This carrier holds a mower's cutter motor (52 mm across, 68 mm long, shaft down, 18 mm pilot, four M4 threads on a 34 mm circle), keeps water off it from below and slides 40 mm up and down; heights count from the motor's lower face. It runs on two upright 8 mm rods, 77 mm behind the motor's axis and 34 mm either side, is lifted by a 12 mm brass nut midway between them, carries a blade shield on six screws beneath, and surrounds a 17 mm spinning boss that reaches from 12 to 3.5 mm below the face. It also holds a magnet, 6 mm across and 3 mm thick, for the Hall switch that marks the top of travel: 66 mm behind the axis, 21 mm to the left, its top 87 mm up. It passes through an 81 mm bellows; at the bottom of travel a ring of 61 mm radius stands 72 mm up, its eight screws, 64 mm from the axis, 75 mm and its ridge, of 57 mm radius, 77 mm, at the top a frame lies 89 mm up over the rods, as far as 61 mm behind the axis, and a roof 107 mm up, while roots can push the shield with 150 N, 23 mm below the face.

The hard case is the push on the shield. It acts 100 mm below the middle of the guides, so 150 N makes 15 N m. Glass-filled nylon, moulded in one piece, is stiff enough for that and forms all the seats.

The arm is a 3 mm plate, 79 mm above the motor's face, so it clears the ring at the bottom of travel. Ribs 2.6 mm thick run from the guide sleeves to a collar on the cup. They pass under the frame and rise to 99 mm beyond it. The sleeves are 22 mm long with a bush in each end, and each lower bush takes about 490 N.

The cup has 3 mm walls and is 70 mm wide inside. That leaves room beside the motor for six blind screw bosses, so the shield's screws open no path for water. A 1.5 mm groove in the floor squeezes a 2 mm O-ring under the motor. Below, a short tube with an 18.2 mm bore surrounds the spinning boss, with 0.6 mm all round, to keep grass out.

The model, in CadQuery:

```python
"""Motor cup, drawn at the top of its travel.

x points forward, y left and z up, from the ground under the motor's axis; the motor's lower face is at z = 87.
DISC_X, LIFT_X, FRAME_X and HOME count x from the mower's rear axle, 165 behind the motor's axis.
"""

import math
import cadquery as cq

DRAFT = 1.0  # degrees, on moulded walls
CORNER = 1.5
PRESS = 0.08  # what a moulded seat is under the pin, rod or nut that is pressed into it, and a plastic bush over its seat
BUSH = (8, 10, 15, 7.5)
DISC_X = 165
CUTTER_HUB_Z = (65, 68, 75, 83.5)
CUP_R, CUP_Z, CUP_WALL, CUP_SCREW_R = 38, (84, 169), 3.0, 30.5
CUTTER_MOTOR_PCD = 34
LIFT_X = 88
ROD_Y = 34
SLEEVE_Z = (153, 175)
RIB_Z = 186
SCREW_D = 8
FRAME_X = (46, 104.5)
HOME = (99, 21)  # the Hall switch that marks the top
PANEL_SCREW = (3.5, 13)
PILOT = {4.2: 3.2, 3.5: 2.65, 2.9: 2.2}


def tan(degrees):
    return math.tan(math.radians(degrees))


def polar(r, degrees):
    return r * math.cos(math.radians(degrees)), r * math.sin(math.radians(degrees))


def round_about(radius, count, first=0.0):
    return [polar(radius, first + 360 * k / count) for k in range(count)]


def bore(x, y, z0, z1, d):
    return cq.Solid.makeCylinder(d / 2, z1 - z0, cq.Vector(x, y, z0))


def post(x, y, root, tip, d, draft=DRAFT):
    """A round boss, or a core pin, that is d across at its tip and wider at its root."""
    high = abs(tip - root)
    way = cq.Vector(0, 0, 1 if tip > root else -1)
    return cq.Solid.makeCone(d / 2 + high * tan(draft), d / 2, high, cq.Vector(x, y, root), way)


def pilot(x, y, mouth, floor, screw):
    """The cored hole that a thread-forming screw goes into."""
    return post(x, y, mouth, floor, PILOT[screw[0]] - abs(floor - mouth) * tan(0.6) * 1.2, 0.6)


def rib(a, b, root, tip, thick, draft=0.6):
    """A straight rib from a to b that is so thick at its tip."""
    dx, dy = b[0] - a[0], b[1] - a[1]
    length, grow = math.hypot(dx, dy), abs(tip - root) * tan(draft)
    plane = cq.Plane(origin=((a[0] + b[0]) / 2, (a[1] + b[1]) / 2, root), xDir=(dx, dy, 0), normal=(0, 0, 1))
    return (
        cq.Workplane(plane)
        .rect(length + 2 * grow, thick + 2 * grow)
        .workplane(offset=tip - root)
        .rect(length, thick)
        .loft(ruled=True)
        .val()
    )


def inside_edges(body, chosen=lambda point: True):
    """The edges in which two faces of a body meet in a sharp inside corner, and whose middles are chosen."""
    shape = body.val()

    def is_inside_corner(edge):
        middle = edge.positionAt(0.5)
        if edge.Length() <= 0.05 or not chosen(middle):
            return False
        faces = edge.ancestors(shape, "Face").Faces()
        if len(faces) != 2:
            return False
        n1, n2 = (face.normalAt(middle) for face in faces)
        # a small step out of one face and into the other stays in the material only at an inside corner
        return n1.cross(n2).Length > 0.7 and shape.isInside(middle + (n1 - n2) * 0.01)

    return body.edges().filter(is_inside_corner)


def at_level(*heights):
    return lambda point: any(abs(point.z - z) < 0.01 for z in heights)


def bush_seats(x, y, low, high):
    """A seat in each end of a tower, for a flanged bush."""
    shaft, seat, _, length = BUSH
    return [
        bore(x, y, low - 1, low + length - 0.5, seat),
        post(x, y, high, low, shaft + 0.6),
        bore(x, y, high - length + 0.5, high + 1, seat),
    ]


def o_ring_groove(low, high):
    """For a 44 x 2 O-ring: 1.5 deep, it squeezes that by a quarter."""
    return cq.Workplane("XY", origin=(0, 0, low)).circle(48.8 / 2).circle(43.4 / 2).extrude(high - low).val()


ARM_X, ARM_Z = LIFT_X - DISC_X, CUP_Z[1] - CUP_WALL
CUP_SCREWS = round_about(CUP_SCREW_R, 6)
CUTTER_SCREWS = round_about(CUTTER_MOTOR_PCD / 2, 4, 45)
NUT_D, NUT_Z = 12, (SLEEVE_Z[0], SLEEVE_Z[0] + 2, SLEEVE_Z[0] + 10)

bottom, top = CUP_Z
floor, home_x = bottom + CUP_WALL, HOME[0] - DISC_X

arm_plane = cq.Workplane("XY", origin=(0, 0, ARM_Z))
cup = (
    arm_plane
    .polyline([(0, CUP_R), (ARM_X, ROD_Y + 7), (ARM_X - 6, ROD_Y), (ARM_X - 6, -ROD_Y), (ARM_X, -ROD_Y - 7), (0, -CUP_R)])
    .close()
    .extrude(CUP_WALL)
    .union(cq.Workplane("XY", origin=(0, 0, ARM_Z)).circle(CUP_R + 3).extrude(CUP_WALL))
)

# deep ribs lead a knock on the shield from a collar on the cup into the sleeves; they pass under the frame and over the bellows' ring
clear = FRAME_X[1] - DISC_X + 1.5
side = (
    cq.Workplane("XZ")
    .polyline([
        (ARM_X, SLEEVE_Z[0] + 0.5), (ARM_X + 20, SLEEVE_Z[0] + 0.5), (ARM_X + 30, ARM_Z + 1), (CUP_R, ARM_Z + 1),
        (-8, RIB_Z), (clear + 8, RIB_Z), (clear, SLEEVE_Z[1] - 0.5), (ARM_X, SLEEVE_Z[1] - 0.5),
    ])
    .close()
    .extrude(50, both=True)
)
plate = cq.Workplane("XY", origin=(0, 0, ARM_Z)).box(200, 100, CUP_WALL, centered=(True, True, False))
lines = [(ROD_Y - 1, (-26, 24), RIB_Z + 1), (8, (-34, 8), RIB_Z + 1), (ROD_Y, (-40, ROD_Y), SLEEVE_Z[0])]
ribs = [
    rib((ARM_X + 6, s * y), (end[0], s * end[1]), ARM_Z + 1.5, tip, 2.6)
    for y, end, tip in lines
    for s in (1, -1)
]
cup = cup.union(cq.Workplane().add([post(0, 0, ARM_Z + 1.5, RIB_Z + 1, 2 * CUP_R + 2, 0.6)] + ribs))
cup = inside_edges(cup).fillet(CORNER)
cup = cup.intersect(side.union(plate))

cup = cup.union(cq.Workplane().add([
    post(0, 0, ARM_Z + 1, bottom, 2 * CUP_R, 0.6),
    post(0, 0, bottom + 1, CUTTER_HUB_Z[2] + 2, 23),
]))
cup = cup.cut(cq.Workplane(obj=post(0, 0, RIB_Z + 2, floor, 2 * (CUP_R - CUP_WALL), 0.6)))
cup = inside_edges(
    cup, lambda p: at_level(bottom, floor, ARM_Z)(p) and math.hypot(p.x, p.y) < CUP_R + 2
).fillet(CORNER)

bosses = [post(ARM_X, y, ARM_Z + 1.5, end, 15) for y in (-ROD_Y, ROD_Y) for end in SLEEVE_Z]
bosses += [
    post(ARM_X, 0, ARM_Z + 1.5, NUT_Z[1], NUT_D + 5.5),
    post(home_x, HOME[1], top - 1, SLEEVE_Z[1] - 1, 9.5),
]
cup = cup.union(cq.Workplane().add(bosses))

screw_bosses = [post(x, y, floor - 1, floor + 10, 7) for x, y in CUP_SCREWS]
screw_bosses += [rib((x, y), (x * 1.18, y * 1.18), floor - 1, floor + 9, 2.5) for x, y in CUP_SCREWS]
cup = cup.union(cq.Workplane().add(screw_bosses))

holes = [
    bore(0, 0, 70, floor + 1, 18.2),
    o_ring_groove(floor - 1.5, floor + 1),
    bore(ARM_X, 0, NUT_Z[0], NUT_Z[2], NUT_D - PRESS),
    post(ARM_X, 0, NUT_Z[1], top + 1, SCREW_D + 2),
    bore(home_x, HOME[1], SLEEVE_Z[1] - 4, SLEEVE_Z[1], 6.1),
]
holes += [pilot(x, y, bottom - 1, floor + 8, PANEL_SCREW) for x, y in CUP_SCREWS]
holes += [bore(x, y, bottom - 1, floor + 1, 4.5) for x, y in CUTTER_SCREWS]
holes += [seat for y in (-ROD_Y, ROD_Y) for seat in bush_seats(ARM_X, y, *SLEEVE_Z)]
cup = cup.cut(cq.Workplane().add(holes))

result = cup
```
